Under a robot's wrist sits a rotary union for vacuum. Its housing runs on a bearing of its own and must not turn with the tool, but nothing may force that bearing sideways or endways. We need the piece that stops it turning.

Datum: midway between two M8 threads on a vertical seat on the wrist, 36 mm apart, one above the other. The seat is 136 mm from the turning axis; the union's body reaches 132. A round neck, 46 mm across, sticks out of the housing square to the seat's plane, with its axis 118 mm below the datum. A tug on the hose can push it sideways with 730 N. An oil drain plug with a 14 mm head lies behind, 76 mm below the datum, and a key must reach it. 400 a year.

The neck should be held sideways only, so a flat fork straddles it and is open at the bottom. Its slot is 46.4 mm wide, which leaves 0.4 mm of play. The housing can settle up, down and along the neck as its bearing wants.

It is 8 mm S235, laser cut and zinc-plated. It lies flat on the seat and passes the union's body with 4 mm to spare.

The slot runs up to 64 mm below the datum, well above the neck, so a key reaches the drain plug through it. That makes the prongs longer. Each is 18.8 mm wide, and 730 N acts 54 mm from its root: 39,400 / 471 = 84 MPa, which is fine for this steel. Corners of 20 mm radius at the slot's end ease the stress there.

The plate has two 9 mm screw holes. It is 40 mm wide at the upper one and 84 mm at the prongs, which end 16 mm below the neck's axis.

The model, in build123d:

```python
"""Union fork. Its slot runs on above the neck, so that a key reaches the reducer's drain plug."""

from collections import namedtuple
from build123d import *

Holes = namedtuple("Holes", "on at d deep")
CENTRE = [(0, 0)]
CLEAR = {3: 3.4, 4: 4.5, 5: 5.5, 6: 6.6, 8: 9, 10: 11, 12: 13.5, 16: 17.5, 20: 22, 24: 26}
FLANGE_AT = (280, -250)
DRUM_D = 260
FORK_SCREWS = Holes(Plane((FLANGE_AT[0], -132, DRUM_D / 2 + 6)), [(0, 18), (0, -18)], 8, 16)  # the two M8 threads in the seat, in the wrist's own coordinates
NECK_D = 46
FORK_T, FORK_PLAY, FORK_REACH = 8, 0.4, FORK_SCREWS.on.origin.Y - FLANGE_AT[1]


def disc(d, z0, z1, at=CENTRE, on=Plane.XY, mode=Mode.ADD):
    with Locations(on.offset(z0)), Locations(*at):
        Cylinder(d / 2, z1 - z0, align=(Align.CENTER, Align.CENTER, Align.MIN), mode=mode)


def bore(d, z0, z1, at=CENTRE, on=Plane.XY):
    disc(d, z0, z1, at, on, Mode.SUBTRACT)


def block(w, h, z0, z1, at=CENTRE, on=Plane.XY, r=0, mode=Mode.ADD):
    with BuildSketch(on.offset(z0), mode=Mode.PRIVATE) as plan, Locations(*at):
        RectangleRounded(w, h, r) if r else Rectangle(w, h)
    extrude(plan.sketch, z1 - z0, dir=on.z_dir, mode=mode)


def outline(points, on=Plane.XY):
    """A sketch through corners (x, y) or (x, y, radius)."""
    with BuildSketch(on, mode=Mode.PRIVATE) as shape:
        with BuildLine():
            Polyline(*[p[:2] for p in points], close=True)
        make_face()
        for x, y, r in (p for p in points if len(p) > 2):
            fillet(shape.vertices().sort_by_distance((x, y, 0))[0], r)
    return shape.sketch


def plate(points, z0, z1, on=Plane.XY, mode=Mode.ADD):
    extrude(outline(points, on.offset(z0)), z1 - z0, dir=on.z_dir, mode=mode)


def drilled(holes):
    bore(holes.d, -holes.deep, 0, holes.at, holes.on)


def cleared(holes):
    drilled(holes._replace(d=CLEAR[holes.d]))


FORK_HOLES = FORK_SCREWS._replace(on=Plane.XY.offset(FORK_T), deep=FORK_T)

half = [(20, 34, 8), (20, -14, 30), (42, 68 - FORK_REACH, 20), (42, -FORK_REACH - 16, 6)]
with BuildPart() as fork:
    plate(half[::-1] + [(-x, *rest) for x, *rest in half], 0, FORK_T)
    block(NECK_D + FORK_PLAY, 108, 0, FORK_T, [(0, -FORK_REACH)], r=20, mode=Mode.SUBTRACT)
    cleared(FORK_HOLES)

result = fork.part
```
